A drag chain brings cables to a print head that runs along a beam. This piece rides on the beam, supports the chain's lower run and leads the cables back to the chain's fixed end.

Datum: x = 0 on the nozzles' line, y = 0 at the machine's middle, z = 0 at the beam's underside. The beam covers x = 32 to 57 mm. It has M3 threads from below at x = 44.5 mm, y = −150, −50 and 50 mm, and two M2 threads at x = 39.75 and 49.25 mm, y = −188 mm, for a limit switch that hangs under your piece. The chain is 24 mm wide, centred on x = 72 mm. Its end bracket takes M3 screws at x = 68 and 76 mm, y = 39 mm. From there the resting run reaches y = −187 mm. At its other end the bracket has a tongue, 4 mm wide and centred on x = 72 mm, that lies on your piece from y = 45 to 62 mm; the cables are tied down on it at y = 59 mm.

Chain and cables weigh a few hundred grams and move at 180 mm/s. Cables come in at the −y end. We need 400 a year.

The chain needs a floor behind the beam and the cables need a wall to be tied to. One bend in 1.5 mm steel gives both; it is laser-cut, folded, tapped and powder-coated.

The floor starts under the beam at x = 34 mm, so 23 mm of it bears on the beam's underside. The lip stands at x = 86 to 87.5 mm, 2 mm beyond the chain: it keeps the links from wandering and stiffens the overhanging edge. It rises 22 mm.

The tray runs from y = −200 to 66 mm. The −y end supports the longest resting run with 13 mm to spare, and the other end reaches 4 mm past the chain's bracket, with a pair of tie slots astride the bracket's tongue that take the strain off the cables. Three more pairs of slots in the lip hold the cables on their way back.

The chain's two holes are tapped M3. The holes for tray and switch screws are clearance holes, as those threads are in the beam.

The model, in build123d:

```python
"""X chain tray. It carries the chain; the cables come back along its lip."""

from build123d import *

SHEET = 1.5
CLEAR = {2: 2.4, 3: 3.4, 4: 4.5, 5: 5.5}
HOME_PITCH = 9.5  # between the mounting holes
SWITCH_TRIP = 9
SIDES = (-1, 1)  # right, left
TIE_SLOT = (6, 2.5)
TIE_BRIDGE = 4
TRAVEL_X = 400
NOZZLE_PITCH = 50
HEAD_Y = 120
HEAD_MID_Y = NOZZLE_PITCH / 2  # the right nozzle covers the whole bed
OVERRUN = 2  # from each edge of the build space to the stop; the home switches trip within it
X_RANGE = tuple(HEAD_MID_Y + s * (TRAVEL_X / 2 + OVERRUN) - HEAD_Y for s in SIDES)
BEAM_DX = 32
CHAIN = (24, 15)
CHAIN_PITCH = 20
CHAIN_HOLES = 8
CHAIN_SCREW = 14
X_CHAIN_DX, X_TRAY_Y, X_TRAY_SCREWS = 72, (-200, 66), (-150, -50, 50)
X_TRAY_LIP, X_TRAY_TIES, CHAIN_TIE = 22, (-180, -80, 20), 14  # a tie grips the cables this far beyond each end of a chain
X_SWITCH_DX = 44.5
FLAG_D = 4
X_SWITCH_Y = HEAD_Y + X_RANGE[0] - FLAG_D / 2 - SWITCH_TRIP
LOW = (Align.CENTER, Align.CENTER, Align.MIN)
CUT = Mode.SUBTRACT
UP = (0, 0, 1)
DOWN = (0, 0, -1)
REAR = (1, 0, 0)
LEFT = (0, 1, 0)


def at(x, y, z, way=UP, x_way=None):
    """A place whose z axis points along way."""
    return Location(Plane((x, y, z), x_dir=x_way or (LEFT if way[0] else REAR), z_dir=way))


def grid(a, b, middle=(0, 0)):
    """The corners of an a x b hole pattern; two holes if a or b is 0."""
    return sorted({(middle[0] + i * a / 2, middle[1] + j * b / 2) for i in SIDES for j in SIDES})


def boss(points, d, length, way=UP, mode=Mode.ADD):
    with Locations(*[at(*point, way) for point in points]):
        Cylinder(d / 2, length, align=LOW, mode=mode)


def drill(points, d, depth, way=DOWN):
    boss(points, d, depth, way, CUT)


def outline(points, mode=Mode.ADD):
    """A polygon in a sketch, whichever way round its points run."""
    points = [tuple(point)[:2] for point in points]
    area = sum(a[0] * b[1] - b[0] * a[1] for a, b in zip(points, points[1:] + points[:1]))
    return Polygon(*(points if area > 0 else points[::-1]), align=None, mode=mode)


def folded(points, t):
    """The section of a bent sheet: one face runs along the points, the metal lies to its left, the inside radius is t."""
    face = [Vector(point) for point in points]
    ways = [(b - a).normalized() for a, b in zip(face, face[1:])]
    lefts = [Vector(-way.Y, way.X) for way in ways]
    back = [p + (a + b) * (t / (1 + a.dot(b))) for p, a, b in zip(face, [lefts[0], *lefts], [*lefts, lefts[-1]])]
    with BuildSketch() as section:
        outline(face + back[::-1])
        for k in range(1, len(face) - 1):
            outer, inner = (face, back) if ways[k - 1].cross(ways[k]).Z > 0 else (back, face)
            fillet(section.vertices().sort_by_distance(inner[k])[0], t)
            fillet(section.vertices().sort_by_distance(outer[k])[0], 2 * t)
    return section.sketch


def tie_slots(points, rotation=0, mode=CUT):
    """Pairs of slots in a sketch; a cable tie passes round the bridge between them and a cable along x."""
    with Locations(*[Location(point, rotation) for point in points]), GridLocations(0, TIE_BRIDGE + TIE_SLOT[1], 1, 2):
        SlotOverall(*TIE_SLOT, mode=mode)


X_CHAIN_SCREWS = grid(CHAIN_HOLES, 0, (X_CHAIN_DX, HEAD_MID_Y + CHAIN_SCREW))

lip = X_CHAIN_DX + CHAIN[0] / 2 + 2 * SHEET + 0.5
with BuildPart() as tray:
    extrude(Plane.XZ.offset(-X_TRAY_Y[0]) * folded([(BEAM_DX + 2, -SHEET), (lip, -SHEET), (lip, X_TRAY_LIP)], SHEET), X_TRAY_Y[1] - X_TRAY_Y[0], dir=LEFT)
    drill([(X_SWITCH_DX, y, 0) for y in X_TRAY_SCREWS], CLEAR[3], SHEET)
    drill([(*point, 0) for point in grid(HOME_PITCH, 0, (X_SWITCH_DX, X_SWITCH_Y))], CLEAR[2], SHEET)
    drill([(*point, 0) for point in X_CHAIN_SCREWS], 3, SHEET)
    with BuildSketch():
        tie_slots([(X_CHAIN_DX, HEAD_MID_Y + CHAIN_PITCH + CHAIN_TIE)], 90, Mode.ADD)
    with BuildSketch(Plane.YZ.offset(lip)):
        tie_slots([(y, X_TRAY_LIP / 2 + 1) for y in X_TRAY_TIES], 0, Mode.ADD)
    extrude(amount=-SHEET, mode=CUT)

result = tray.part
```
